We need the disc on which a slewing column is bolted, 150 a year. Origin on the slew axis, x ahead.

The column's foot sits on top, held by 16 M12 screws on a 580 mm circle, the first at 11.25°, and located by two 12 mm dowels at 90° and 270°. It brings 4 kN m of tilt. Underneath, the disc is welded to a 380 mm round cover, and around its edge to a skirt of 632 mm inside diameter. A 25 mm thick stop lug is welded underneath along y = 0, from x = -280 to -200.

On the cover lies a motor seat from x = -178 to 56 and y = -68 to 68, which must stay open from above, as must two grease fittings at (20, ±90). A stop post with a 50 mm sleeve is drawn up through an 80 mm hole in the foot, at radius 245 mm and 112.5°; it has to pass here too.

Tilt pulls each foot screw with about 4 × 4,000/(16 × 0.58) = 1.7 kN. That is little, so thread length and flatness decide the thickness: 20 mm gives an M12 thread 1.7 diameters.

The disc is laser-cut from S235, which welds well to cover and skirt. Its diameter of 631.6 mm leaves 0.2 mm all round inside the skirt. Welding will pull it out of flat, so it starts with 2 mm to spare and its top is faced after stress relief; then the holes are tapped and reamed.

A round opening of 230 mm leaves room for a spanner at the grease fittings. It runs into a window back to x = -180 and 144 mm wide, which clears the motor's seat. The post's hole matches the foot's 80 mm. It stays 15 mm outside the cover's edge and about 23 mm from the nearest screw holes.

CAD program (FreeCAD, mm):

```python
"""Turntable disc."""

import math
import FreeCAD as App
import Part
from FreeCAD import Vector

WELD_GAP = 0.2
EDGE_BREAK = 0.3  # plates too large for the tumbler have their cut edges broken at the bench


def polar(radius, angle):
    return radius * math.cos(math.radians(angle)), radius * math.sin(math.radians(angle))


def ring(diameter, count, start=0):
    return [polar(diameter / 2, start + 360 * k / count) for k in range(count)]


POST_R = 245
POST_WAY = 80
POST_WAY_AT = polar(POST_R, 112.5)
HUB_PAD = (-178, 56, 68, 12)
DISC_R = 316
DISC_T = 20
FOOT_SCREWS = ring(580, 16, 11.25)
FOOT_DOWELS = ring(580, 2, 90)


def holes(points, diameter, depth):
    return [Part.makeCylinder(diameter / 2, depth, Vector(x, y, 0)) for x, y in points]


def break_edges(plate):
    """Round both faces of a plate, before its screw holes go in."""
    rims = [e for e in plate.Edges if e.BoundBox.ZLength < 0.01]
    return plate.makeChamfer(EDGE_BREAK, rims)


def hub_opening(radius, left, half_width, corner):
    """Round opening with a slot of rounded corners running out to the left."""
    mouth = -math.sqrt(radius**2 - half_width**2)
    cx, cy = left + corner, half_width - corner
    d = corner * math.sqrt(0.5)
    p1 = Vector(mouth, -half_width, 0)
    p2 = Vector(mouth, half_width, 0)
    p3 = Vector(cx, half_width, 0)
    p4 = Vector(left, cy, 0)
    p5 = Vector(left, -cy, 0)
    p6 = Vector(cx, -half_width, 0)
    return Part.Wire([
        Part.Arc(p1, Vector(radius, 0, 0), p2).toShape(),
        Part.LineSegment(p2, p3).toShape(),
        Part.Arc(p3, Vector(cx - d, cy + d, 0), p4).toShape(),
        Part.LineSegment(p4, p5).toShape(),
        Part.Arc(p5, Vector(cx - d, -cy - d, 0), p6).toShape(),
        Part.LineSegment(p6, p1).toShape(),
    ])


opening = Part.Face(hub_opening(115, HUB_PAD[0] - 2, HUB_PAD[2] + 4, 12))
disc = Part.makeCylinder(DISC_R - WELD_GAP, DISC_T)
disc = disc.cut(opening.extrude(Vector(0, 0, DISC_T)))
disc = break_edges(disc)
disc = disc.cut(holes(FOOT_SCREWS + FOOT_DOWELS, 12, DISC_T))
disc = disc.cut(holes([POST_WAY_AT], POST_WAY, DISC_T))

result = disc
Part.show(result)
```
